Two of these link an android's upper-arm block to its elbow, one on each side of the elbow's cylinder. Datum: midway between the block's two screws; distances run down the arm and backward.
- The block is 32 mm wide between the pair. It has M4 threads 14 mm to front and back, and 4 mm dowels 6.5 mm above them. Its top is 11 mm above the datum.
- The elbow's axis lies 150 mm down and 14 mm forward. It runs in a flanged bearing, 16 mm outside and 5 mm wide, with a 1 mm flange. The bearing's inner end must lie 2 mm outside the part's inner face.
- Outer covers need M3 threads at 21 and 73 mm down on the middle line, at 99 mm down and 8 mm forward, and at 134 mm down and 2 mm back.
- The elbow exerts up to 8.2 N m.
- Twelve a year.

A flat plate does everything here: it spaces the elbow from the block, seats a bearing and carries the covers. I cut it by laser from 6 mm 6061-T6, then drill it and ream the bearing's seat in a jig.

The bearing sets the thickness. With its inner end 2 mm in, 4 mm of the ring sit in the seat and the flange rests on the outer face. The flange takes the side thrust, so the seat needs no step and can be reamed straight through.

The outline is 38 mm wide at the block and sweeps forward to the elbow. An 18 mm slot lightens the upper half. Beside it each plate takes half of 8.2 N m, which is about 3.2 MPa in bending, so stiffness and bearing alignment matter more than strength.

Two M4 screws clamp the top, and two dowels keep both elbow bearings in line. The dowels' holes are reamed last, through plate and block together, with both plates screwed on and a mandrel through their bearing seats; the three pieces stay a marked set. A narrower slot and six small holes pierce the plate above the elbow.

CAD program (FreeCAD, mm):

```python
"""Arm plate. x runs through its thickness, y points backward and z up the arm; the brief's datum lies at y = 0, z = -99."""

import math
import FreeCAD as App
import Part
from FreeCAD import Vector


def pair(*points):
    """The points, then their mirror images in reverse: a symmetric outline or hole pattern from its half."""
    return [*points, *((-p[0], *p[1:]) for p in reversed(points) if p[0])]


CLEAR = {2: 2.4, 3: 3.4, 4: 4.5, 5: 5.5, 6: 6.6, 8: 9, 10: 11}  # ISO 273 clearance holes
F688_OUTSIDE = 16
LEAD_IN = 0.3
BOND = 0.02
ARM_BLOCK_Z = (-112, -88)
ARM_PLATE = 6
ARM_SCREWS, ARM_DOWELS = pair((14, -99)), pair((14, -92.5))
ARM_SHELL_SCREWS = [(0, -120), (0, -172)]
ARM_PLATE_HOLES = [(y, -204 - 9 * k) for y in (-2, 16) for k in range(3)]  # each side of the slot above the elbow
ELBOW = (-14, -249)
ELBOW_COVER_SCREWS, ELBOW_SLOT = [(-8, -198), (2, -233)], ((7, -197), (8, -220), 7)
X = Vector(1, 0, 0)


def outline(points):
    """A face through rounded corners (y, z, radius)."""
    ends = []
    for before, here, after in zip([points[-1], *points], points, [*points[1:], points[0]]):
        p, radius = Vector(0, here[0], here[1]), here[2]
        a = (Vector(0, before[0], before[1]) - p).normalize()
        b = (Vector(0, after[0], after[1]) - p).normalize()
        half = a.getAngle(b) / 2
        back = radius / math.tan(half)
        middle = p + (a + b).normalize() * (radius / math.sin(half) - radius)
        ends.append([p + a * back, middle, p + b * back])
    edges = []
    for corner, following in zip(ends, [*ends[1:], ends[0]]):
        edges.append(Part.Arc(*corner).toShape())
        if (following[0] - corner[-1]).Length > 1e-6:
            edges.append(Part.LineSegment(corner[-1], following[0]).toShape())
    return Part.Face(Part.Wire(edges))


def slot(a, b, width):
    a, b = Vector(0, *a), Vector(0, *b)
    along = (b - a).normalize() * (width / 2)
    side = X.cross(along)
    edges = [
        Part.Arc(a + side, a - along, a - side).toShape(),
        Part.LineSegment(a - side, b - side).toShape(),
        Part.Arc(b - side, b + along, b + side).toShape(),
        Part.LineSegment(b + side, a + side).toShape(),
    ]
    return Part.Face(Part.Wire(edges)).extrude(X * ARM_PLATE)


def holes(diameter, spots):
    return [Part.makeCylinder(diameter / 2, ARM_PLATE, Vector(0, *spot), X) for spot in spots]


def seats(diameter, spots):
    """Reamed holes for bearings and pins, with a lead-in at each mouth."""
    radius = diameter / 2
    bores = []
    for spot in spots:
        near = Part.makeCone(radius + LEAD_IN, radius, LEAD_IN, Vector(0, *spot), X)
        bore = Part.makeCylinder(radius, ARM_PLATE - 2 * LEAD_IN, Vector(LEAD_IN, *spot), X)
        far = Part.makeCone(radius, radius + LEAD_IN, LEAD_IN, Vector(ARM_PLATE - LEAD_IN, *spot), X)
        bores.append(bore.multiFuse([near, far]))
    return bores


y, z = ELBOW
plate = outline([(-19, ARM_BLOCK_Z[1], 2), (19, ARM_BLOCK_Z[1], 2), (19, -190, 20), (24, -218, 15),
                 (y + 7, z - 15, 12), (y - 16, z - 7, 12), (y + 2, z + 42, 20), (-19, -185, 20)]).extrude(X * ARM_PLATE)
plate = plate.cut([slot((0, -135), (0, -158), 18), slot(*ELBOW_SLOT)])
plate = plate.cut(holes(CLEAR[4], ARM_SCREWS))
plate = plate.cut(seats(4 + BOND, ARM_DOWELS))
plate = plate.cut(holes(3, ARM_SHELL_SCREWS + ELBOW_COVER_SCREWS))
plate = plate.cut(holes(2.5, ARM_PLATE_HOLES))
plate = plate.cut(seats(F688_OUTSIDE + BOND, [ELBOW]))

result = plate.removeSplitter()
Part.show(result)
```
